- A gear wheel that turns the hollow input of a 50:1 reducer in a robot arm's base.
- It mates with a hardened pinion of 30 teeth, module 1.5, 20°, at 58.5 mm centres. The pinion's teeth run from 3.3 mm above the input's end to 11.7 mm below it.
- The input ends in a ground Ø50 journal, bored Ø34, with six M3 threads on Ø41 in its end face.
- A Ø30 cable sleeve passes through the middle and turns with the arm, not with the input.
- Room: Ø100, and 17 mm below the input's end, screw heads included.
- Torque is 7.5 N m at peak, at up to 2,000 rpm, with constant starts and reversals.
- It runs in grease. Wear here shows as lost accuracy, since the encoder sits on the motor.
- We need 600 a year.

The centre distance fixes the tooth count: 2 x 58.5 / 1.5 − 30 = 48. The load is light. 7.5 N m at 36 mm radius is 208 N, or about 25 MPa at the root of a tooth 14 mm wide. Wear decides the material, so the wheel is 16MnCr5, hobbed and then case hardened to 58 HRC. The 14 mm face lies wholly within the pinion's 15 mm.

A Ø50 recess, 3 mm deep, fits over the end of the input and centres the wheel. It is ground after hardening, because heat treatment moves it. Behind it the bore narrows to Ø34, the same as the input's, which leaves 2 mm all round the cable sleeve.

Six M3 screws clamp it. The torque asks 7.5 / 0.0205 = 370 N of friction from them, well below their grip, so it needs no key. The teeth are thinned by 0.06 mm for backlash. The finished wheel is only oiled.

CAD program (FreeCAD, mm):

```python
"""J1 wheel, drawn upside down: z = 0 is its upper face, 3 mm above the input's end, and +z points down in the robot."""

import FreeCAD as App
import Part
from FreeCAD import Vector
from math import acos, cos, pi, radians, sin, tan

LEAD = 0.5
CLEAR = {3: 3.4, 4: 4.5, 5: 5.5, 6: 6.6, 8: 9}
BEARING_BORE = 50
J1_SHAFT_BORE = 34
J1_SHAFT_CIRCLE = 41
J1_SHAFT_BOLTS = 6
GEAR_MODULE = 1.5
WHEEL_TEETH = 48
GEAR_FACE = 14
BACKLASH = 0.06
Z = Vector(0, 0, 1)
ORIGIN = Vector(0, 0, 0)


def circle(d, count):
    """Points on a bolt circle."""
    angles = [360 * k / count for k in range(count)]
    return [(d / 2 * cos(radians(a)), d / 2 * sin(radians(a))) for a in angles]


def spun(section):
    """A revolve about z, from points (radius, height)."""
    points = [Vector(r, 0, z) for r, z in section]
    face = Part.Face(Part.makePolygon(points + points[:1]))
    return face.revolve(ORIGIN, Z, 360)


def holes(points, d, start, end):
    """Through holes."""
    return [Part.makeCylinder(d / 2, end - start + 1.5, Vector(x, y, start - 0.5)) for x, y in points]


def gear_teeth(teeth, start, end):
    """Involute teeth of 20 degrees, one of them on +x."""
    pitch_r = GEAR_MODULE * teeth / 2
    base_r, root_r, out_r = pitch_r * cos(radians(20)), pitch_r - 1.25 * GEAR_MODULE, pitch_r + 1.2 * GEAR_MODULE

    def flank(r, side):
        roll = acos(min(1, base_r / r))
        half = pi / 2 / teeth + BACKLASH / 2 / pitch_r + tan(roll) - roll - tan(radians(20)) + radians(20)
        return Vector(r * cos(half), side * r * sin(half), start)

    sides = [[flank(root_r + (out_r - root_r) * k / 4, side) for k in range(5)] for side in (-1, 1)]
    curves = []
    for points in sides:
        curve = Part.BSplineCurve()
        curve.interpolate(points)
        curves.append(curve.toShape())
    tip = Part.makeLine(sides[0][-1], sides[1][-1])
    floor = Part.makeLine(sides[1][0], sides[0][0])
    gap = Part.Face(Part.Wire([curves[0], tip, curves[1], floor])).extrude(Z * (end - start))
    return [gap.rotated(ORIGIN, Z, 360 * (k + 0.5) / teeth) for k in range(teeth)]


outer_r = GEAR_MODULE * (WHEEL_TEETH + 2) / 2
seat_r = BEARING_BORE / 2
bore_r = J1_SHAFT_BORE / 2

wheel = spun([
    (outer_r - LEAD, 0),
    (outer_r, LEAD),
    (outer_r, GEAR_FACE - LEAD),
    (outer_r - LEAD, GEAR_FACE),
    (bore_r + LEAD, GEAR_FACE),
    (bore_r, GEAR_FACE - LEAD),
    (bore_r, 3 + LEAD),
    (bore_r + LEAD, 3),
    (seat_r, 3),
    (seat_r, LEAD),
    (seat_r + LEAD, 0),
])
# The outer seam falls in a tooth gap, so each tooth tip stays one face
wheel = wheel.rotated(ORIGIN, Z, 180 / WHEEL_TEETH)

wheel = wheel.cut(holes(circle(J1_SHAFT_CIRCLE, J1_SHAFT_BOLTS), CLEAR[3], 3, GEAR_FACE))
wheel = wheel.cut(gear_teeth(WHEEL_TEETH, 0, GEAR_FACE))

result = wheel
Part.show(result)
```
